This is the lowest length of a rigid hanging tube. A hook unit is fixed below it, and an operator's handle frame is clamped to its side.

1. It runs from a round flange at its foot to a flat plate 520 mm higher, and is joined to both for good.
2. The handle frame is held between two flat plates, 92 mm high, centred 465 mm above the foot. Four M8 bolts pass outside the tube, 72 mm apart across it, each tightened to about 10 kN.
3. The hook carries 65 kg. A sideways pull of 80 N acts at the hook, 780 mm below the top end.
4. A sensor cable with a plug about 12 mm across hangs down inside.
5. It is used in a factory and painted. Quantity: 150 a year.

Bending is small here: 80 × 0.78 = 62 Nm at the top. The clamp decides the section, because four bolts squeeze the tube with 40 kN.

A square tube gives the plates flat faces to grip and stops the handle frame from turning round it. At 60 mm it fits between the bolts with 2 mm to spare at each side. The wall is 4 mm. The squeeze runs down the two walls that stand between the plates, 2 × 4 × 92 = 736 mm², at about 54 MPa. Bending adds 4 MPa. The rounded corners add far more. The plates bear only on the flats, which end 6 mm inside the middle of those walls, so the 20 kN on each wall bends the section by 20 × 6 = 120 Nm. Wall and face share this about evenly: 60 Nm on 92 × 4² / 6 = 245 mm³ is about 245 MPa. With the squeeze that makes about 300 MPa, against a yield of 355 MPa. The tube holds, but leaves little room for tighter bolts and none for a thinner wall.

It is S355 hollow section, sawn to 520 mm with no holes, so the clamp can be set at the right height on assembly. The 52 mm inside lets the sensor's plug pass. Sawn edges are broken by 0.3 mm before welding and painting.

The part in build123d (millimetres):

```python
"""Lower tube."""

from build123d import *

EDGE_BREAK = 0.3  # on the outer edges of the sawn ends
LOWER_TUBE = 60
LOWER_WALL = 4
LOWER_L = 520
CUT = Mode.SUBTRACT


def slab(width, height, z0, z1, radius=0, at=(0, 0), mode=Mode.ADD):
    """A rectangle with rounded corners, extruded from z0 to z1."""
    with BuildSketch(Plane((*at, z0))) as sketch:
        RectangleRounded(width, height, radius) if radius else Rectangle(width, height)
    extrude(sketch.sketch, z1 - z0, mode=mode)


def box_tube(width, height, wall, z0, z1):
    """EN 10219 hollow section along z; the sawn ends are broken by hand."""
    slab(width, height, z0, z1, 2 * wall)
    chamfer(edges().filter_by(Plane.XY), EDGE_BREAK)
    slab(width - 2 * wall, height - 2 * wall, z0, z1, wall, mode=CUT)


with BuildPart() as p:
    box_tube(LOWER_TUBE, LOWER_TUBE, LOWER_WALL, 0, LOWER_L)

result = p.part
```
